- The part of a tool chest's folding handle that the hand holds.
- It covers an 8 mm steel rod bent to an arch. Datum: the handle's pivot axis and the chest's centre.
- The rod's bare ends lie on the axis, 44 to 60 mm from the centre on each side, and turn in brackets whose mouths are at 59.5 mm. Each end has a 3 mm cross hole, square to the arch's plane, at 48.5 mm.
- From there the rod's centre line turns back through 131° in 9.5 mm elbows, then through 31° in 40 mm shoulders. An arc of 160 mm radius joins these, with its crown 35 mm above the axis.
- The lid's top is 5.5 mm from the axis. The handle drops flat on it and may then stand no more than 40 mm high.
- Load: 330 N, carried in one hand.
- Damp, dirt and cold; 50,000 a year.

The steel carries the load, so the grip only has to spread it over the hand. I mould it in TPE directly over the rod, which leaves no separate sleeve to fit.

At the crown the section is an oval, 19.5 mm across the hand and 13 mm thick. Over a palm 85 mm wide, 330 N presses with about 0.2 MPa. Toward the ends it tapers to a round 11 mm, which leaves 1.5 mm of cover and just touches the lid when folded. The crown then stands 19.5 mm high.

The cover stops at 60 mm from the centre, 0.5 mm short of the brackets, so the bare ends turn freely.

The mould parts in the plane of the arch, where the oval is widest across the opening, and there are no undercuts. Its halves clamp the rod's bare ends. Pins in the cross holes keep the arch from swinging off centre.

CAD program (FreeCAD, mm):

```python
"""Handle grip."""

import FreeCAD as App
import Part
from FreeCAD import Vector
from math import cos, degrees, radians, sin

BRACKET_X = 59.5
CORE_D, CORE_TIP, KEY_D, KEY_AT = 8, 44, 3, 4.5
GRIP_W, GRIP_H, ELBOW_D, ELBOW_X, ELBOW_R, SHOULDER_R = 19.5, 13, 11, BRACKET_X + 0.5, 9.5, 40
STEEP, GENTLE = radians(49), radians(18)          # slopes of the arch at the two ends of its shoulder
ARCH_R = (ELBOW_X + (ELBOW_R - SHOULDER_R) * sin(STEEP)) / sin(GENTLE) + SHOULDER_R
ELBOW, SHOULDER = (ELBOW_R, 180 - degrees(STEEP)), (SHOULDER_R, degrees(STEEP - GENTLE))
HANDLE_BENDS = [ELBOW, SHOULDER, (ARCH_R, 2 * degrees(GENTLE)), SHOULDER, ELBOW]

X_AXIS, Z_AXIS = Vector(1, 0, 0), Vector(0, 0, 1)


def polar(radius, angle):
    return Vector(radius * cos(radians(angle)), radius * sin(radians(angle)), 0)


def handle_path():
    """Centre line of the handle: stub, elbow, shoulder, crown, and back."""
    end, angle = Vector(-ELBOW_X, 0, 0), 270
    path = [Part.LineSegment(Vector(-CORE_TIP, 0, 0), end).toShape()]
    for radius, turn in HANDLE_BENDS:
        start, centre = end, end - polar(radius, angle)
        middle = centre + polar(radius, angle - turn / 2)
        angle -= turn
        end = centre + polar(radius, angle)
        path.append(Part.Arc(start, middle, end).toShape())
    path.append(Part.LineSegment(end, Vector(CORE_TIP, 0, 0)).toShape())
    return path


def make_handle_core():
    """Its bare ends turn in the brackets; pins through their cross holes keep the arch in the middle of the grip's mould."""
    tip = Vector(-CORE_TIP, 0, 0)
    # the circle starts in the plane of the path
    profile = Part.makeCircle(CORE_D / 2, tip, X_AXIS).rotated(tip, X_AXIS, -90)
    core = Part.Wire(handle_path()).makePipeShell([Part.Wire(profile)], True, False, 1)
    keys = [
        Part.makeCylinder(KEY_D / 2, 2 * CORE_D, Vector(x, 0, -CORE_D))
        for x in (-CORE_TIP - KEY_AT, CORE_TIP + KEY_AT)
    ]
    return core.cut(keys)


def point_and_tangent(arcs, u):
    """Point and tangent at the fraction u of the length of a chain of arcs."""
    distance = u * sum(arc.Length for arc in arcs)
    for arc in arcs[:-1]:
        if distance < arc.Length:
            break
        distance -= arc.Length
    else:
        arc = arcs[-1]
    parameter = arc.FirstParameter + distance / arc.Curve.Radius
    return arc.valueAt(parameter), arc.tangentAt(parameter)


def grip_body():
    arch, steps = handle_path()[2:5], 12
    sections = []
    for u in (i / steps for i in range(steps + 1)):
        swell = sin(radians(180 * u))
        ellipse = Part.Ellipse(
            Vector(0, 0, 0),
            (ELBOW_D + (GRIP_W - ELBOW_D) * swell) / 2,
            (ELBOW_D + (GRIP_H - ELBOW_D) * swell) / 2,
        ).toShape()
        centre, tangent = point_and_tangent(arch, u)
        ellipse.Placement = App.Placement(
            centre, App.Rotation(Z_AXIS, tangent.cross(Z_AXIS), tangent, "ZXY")
        )
        sections.append(Part.Wire(ellipse))
    body = Part.makeLoft(sections, True, False, False, 8)
    circle = Part.makeCircle(ELBOW_D / 2, Vector(ELBOW_X, 0, 0), X_AXIS)
    elbow = Part.Face(Part.Wire(circle)).revolve(Vector(ELBOW_X, ELBOW_R, 0), Z_AXIS, ELBOW[1])
    return body.fuse(elbow.mirror(Vector(0, 0, 0), X_AXIS)).fuse(elbow)


result = grip_body().cut(make_handle_core())
Part.show(result)
```
